- Turns in a drone motor's two ball bearings and carries the bell; 40,000 a year.
- Datum: lower face of the lower bearing, z = 0, upward along the axis.
- Bearings: bore 4 mm (0 / -0.008), at z = 0 to 4 and 19.5 to 23.5. No tool can support the upper inner ring during assembly.
- A 4.6 N wave spring sits above the upper bearing and must be able to shift its ring.
- Bell cap: bore 3.96 mm, pressed on from z = 24.3 to 29.5.
- Propeller hub: a 4.04 mm pilot above the cap, centred by the shaft's end, with 3.5 mm of depth.
- A DIN 6799 clip, size 3.2 and 0.6 thick, holds the lower bearing from below.
- Thrust of 11.4 N pulls the shaft upward. The propeller is screwed to the cap, so no drive torque passes here.
- Up to 7,600 rpm, in salt air.

A press fit in the bearings would have to be pushed home through the balls, and the wave spring could never move such a ring. So I grind the shaft to 3.99 mm h6, which gives 0.002 to 0.018 mm of play: it slides in oiled, by hand. With the bearing centres 19.5 mm apart, that play lets the rotor lean by 0.05 degrees at most. The same diameter leaves 0.03 mm of interference in the cap and 0.05 mm of play in the hub, so one grinding pass serves every fit.

The blank is headed from 420 stainless, then grooved, hardened and ground. That steel hardens well but pits in salt air, and rust under the upper bearing would lock the ring that the spring must shift. Before the shaft is made, the steel must change to 17-4 PH, aged to about 40 HRC before grinding, which resists corrosion about as well as 304; the sizes stay. It is 35 mm long, from z = -2 to 33. The clip's groove is 3.2 mm across and starts flush with the bearing's face. The clip covers about three quarters of the groove's 4.5 mm² shoulder, so thrust and spring together, 16 N, put about 5 MPa on it. Chamfers of 0.3 mm lead both ends in.

The part in CadQuery (millimetres):

```python
"""Motor shaft. Here z = 0 lies 8 mm above the lower face of the lower bearing."""

import cadquery as cq

SEAT_Z = -7
BEARING_BORE = 4
BEARING_FLANGE = (10.3, 1)
SHAFT_PLAY = 0.01  # the shaft is ground h6 under the bearings' bore: it slides in by hand, and the wave spring can shift the rings
SHAFT_D, SHAFT_END, SHAFT_TOP = BEARING_BORE - SHAFT_PLAY, -10, 25
CLIP_GROOVE_D, CLIP_T = 3.2, 0.6  # DIN 6799
LOWER_BEARING_Z = SEAT_Z - BEARING_FLANGE[1]

shaft = (
    cq.Workplane("XY", origin=(0, 0, SHAFT_END))
    .circle(SHAFT_D / 2)
    .extrude(SHAFT_TOP - SHAFT_END)
    .faces("<Z or >Z")
    .edges()
    .chamfer(0.3)
)
clip_groove = (
    cq.Workplane("XY", origin=(0, 0, LOWER_BEARING_Z))
    .circle(SHAFT_D)
    .circle(CLIP_GROOVE_D / 2)
    .extrude(-CLIP_T - 0.05)
)

result = shaft.cut(clip_groove)
```
